- Job: carry a robot's elbow joint 280 mm from its shoulder joint.
- Datum: front face z = 0, shoulder axis x = 0.
- Shoulder hub on the front: Ø48, spigot Ø24 x 4, six M4 on Ø35 from 30°, 3 mm dowel at 0°. Screw heads go behind.
- Elbow joint on the front at x = 280: Ø63, pilot Ø49 x 2, six M3 on Ø56 from 0°, 3 mm dowel at 330°. Its Ø41 brake, its electronics and their wires reach 37 mm behind the face.
- Three posts of the outer shell stand on the front at x = 52, 140 and 228, screwed from behind.
- A flat plate, 2 mm thick, closes the back, x = 22 to 247. It is bonded with epoxy all round, with M3 screws at x = 26.5, 98.5, 170.5 and 242.5, y = ±18, and has a Ø7 hole behind each post for its screw.
- Room: an oval skin, 65 x 55 inside, centred at z = −16, opening forward at both ends.
- Load: 38 N m of twist or 95 N m of bending; stiffness matters most.
- Quantity: 200 a year.

Twist decides that the section is closed: an open channel could take the bending, but would twist about 200 times as far. A flat bar in this room would be heavy or soft, so the middle is a channel 44 mm wide and 32 mm deep with 2.5 mm walls, which the bonded back plate turns into a closed box. Milled from 6061-T6 bar, it needs no tooling.

Both ends are 16 mm thick. The elbow end has a ring of Ø63 round a Ø49 bore, through which brake and electronics pass. At the shoulder a round well gives access to the hub's screws and keeps a rim at full depth.

Two 3 mm ribs divide the channel into three pockets. Their R6 corners suit a stout cutter and leave at least 1.2 mm of metal round each M3 thread, although the ribs are no wider than the threads. The shell's posts are screwed through the pocket floors.

Pockets, well, the plate's threads and the counterbores for the hub's screw heads are cut from the back. The bar is then turned over once, so that both seats and all their holes are cut in one set-up and the two axes stay parallel.

CAD program (CadQuery, mm):

```python
"""Upper arm spine. Its top face, z = 0, carries the hub at one end and the next joint at the other. Between them it is a deep channel, which the lid closes to a box."""

import math
import cadquery as cq

UPPER_LENGTH = 280
EDGE = 0.3  # lead-in on the two bores
DOWEL_PLAY = 0.02
SPINE_T, SPINE_DEPTH = 16, 32  # under the screws at its two ends, and the box between them without its lid
BOX_ROOT, BOX_TIP = 22, 33  # the box's ends, from the two axes; the first is the radius of the well round the hub's screws
SPINE_END, SPINE_RIB, POCKETS, POCKET_R = 6, 3, 3, 6
LID_SCREW_IN = 4
LID_THREAD = 7
POST_X = 52
HUB_D = 48
HUB_SPIGOT = 24
HUB_SINK = 3
CLEAR = {2: 2.4, 2.5: 2.9, 3: 3.4, 4: 4.5, 5: 5.5}
SINK = {3: 6, 4: 7.5, 5: 9.5}  # counterbores


class Size:
    """One size of joint."""

    def __init__(self, case_d, m, mount_pcd, pilot_d, dowel, dowel_l, out_pcd, out_m, out_n, out_turn):
        self.case_d = case_d
        self.m = m
        self.mount_pcd = mount_pcd
        self.pilot_d = pilot_d
        self.dowel = dowel
        self.dowel_l = dowel_l
        self.out_pcd = out_pcd
        self.out_m = out_m
        self.out_n = out_n
        self.out_turn = out_turn


LARGE = Size(
    case_d=63, m=3, mount_pcd=56,
    pilot_d=49, dowel=3, dowel_l=8,
    out_pcd=35, out_m=4, out_n=6, out_turn=30,
)
MOUNT_DOWEL_TURN = 150


class Link:
    """A long link: X from its own axis to the next, Z toward its barrels. wall is its box's."""

    def __init__(self, length, size, spine_w, wall):
        self.length = length
        self.size = size
        self.spine_w = spine_w
        self.wall = wall


UPPER = Link(UPPER_LENGTH, LARGE, 44, 2.5)


def circle(pcd, count, first=0):
    """Evenly spaced points on a bolt circle."""
    turns = [math.radians(first + 360 * k / count) for k in range(count)]
    return [(pcd / 2 * math.cos(t), pcd / 2 * math.sin(t)) for t in turns]


def rods(points, d, start, end, place=cq.Plane.XY()):
    """Upright round bars: subtracted they are holes."""
    return cq.Workplane(place).workplane(offset=start).pushPoints(points).circle(d / 2).extrude(end - start)


def spine_pockets(link):
    """From and to, along a spine, of its pockets."""
    first, last = BOX_ROOT + SPINE_END, link.length - BOX_TIP - SPINE_END
    pitch = (last - first + SPINE_RIB) / POCKETS
    return [(first + k * pitch, first + (k + 1) * pitch - SPINE_RIB) for k in range(POCKETS)]


def link_posts(link):
    """The shell is screwed to the floor of each pocket."""
    return [(x, 0) for x in (POST_X, link.length / 2, link.length - POST_X)]


def mount_screws(size):
    return circle(size.mount_pcd, 6)


def mount_dowel(size):
    return circle(size.mount_pcd, 1, MOUNT_DOWEL_TURN)


def output_screws(size):
    return circle(size.out_pcd, size.out_n, size.out_turn)


def dowel_holes(size, points, z, way, place=cq.Plane.XY()):
    """Reamed holes for the half of a dowel that stands out of the mating face."""
    return rods(points, size.dowel + DOWEL_PLAY, z, z + way * (size.dowel_l / 2 + 1), place)


def lid_screws(link):
    """Two in each end wall and rib of the box."""
    pockets, y = spine_pockets(link), link.spine_w / 2 - LID_SCREW_IN
    walls = [pockets[0][0] - SPINE_RIB / 2, *(end + SPINE_RIB / 2 for _, end in pockets)]
    return [(x, side * y) for x in walls for side in (-1, 1)]


link = UPPER

size, mount = link.size, cq.Plane((link.length, 0, 0), (-1, 0, 0), (0, 0, 1))

spine = (
    cq.Workplane(origin=(0, 0, -SPINE_DEPTH))
    .box(link.length, link.spine_w, SPINE_DEPTH, centered=(False, True, False))
    .union(rods([(0, 0)], HUB_D + 2, -SPINE_DEPTH, 0))
    .union(rods([(link.length, 0)], size.case_d, -SPINE_DEPTH, 0))
    .edges("|Z")
    .filter(lambda e: abs(abs(e.Center().y) - link.spine_w / 2) < 0.01)
    .fillet(10)
)

tip = cq.Workplane(origin=(link.length, 0, -SPINE_DEPTH)).box(
    2 * BOX_TIP, 2 * BOX_TIP, SPINE_DEPTH - SPINE_T, centered=(True, True, False)
)
spine = (
    spine.cut(tip)
    .cut(rods([(0, 0)], 2 * BOX_ROOT, -SPINE_DEPTH, -SPINE_T))
    .cut(rods([(0, 0)], HUB_SPIGOT, -SPINE_T, 0))
    .cut(rods([(link.length, 0)], size.pilot_d, -SPINE_T, 0))
    .faces(">Z")
    .edges()
    .filter(lambda e: e.IsClosed())
    .chamfer(EDGE)
)

for start, end in spine_pockets(link):
    pocket = (
        cq.Workplane(origin=((start + end) / 2, 0, -SPINE_DEPTH))
        .box(end - start, link.spine_w - 2 * link.wall, SPINE_DEPTH - link.wall, centered=(True, True, False))
        .edges("|Z")
        .fillet(POCKET_R)
    )
    spine = spine.cut(pocket)

spine = (
    spine.cut(rods(output_screws(LARGE), CLEAR[LARGE.out_m], -SPINE_T, 0))
    .cut(rods(output_screws(LARGE), SINK[LARGE.out_m], -SPINE_T, HUB_SINK - SPINE_T))
    .cut(rods(mount_screws(size), CLEAR[size.m], -SPINE_T, 0, mount))
    .cut(rods(link_posts(link), CLEAR[3], -link.wall, 0))
    .cut(rods(lid_screws(link), 3, -SPINE_DEPTH, LID_THREAD - SPINE_DEPTH))
    .cut(dowel_holes(LARGE, circle(LARGE.out_pcd, 1), 0, -1))
    .cut(dowel_holes(size, mount_dowel(size), 0, -1, mount))
)

result = spine
```
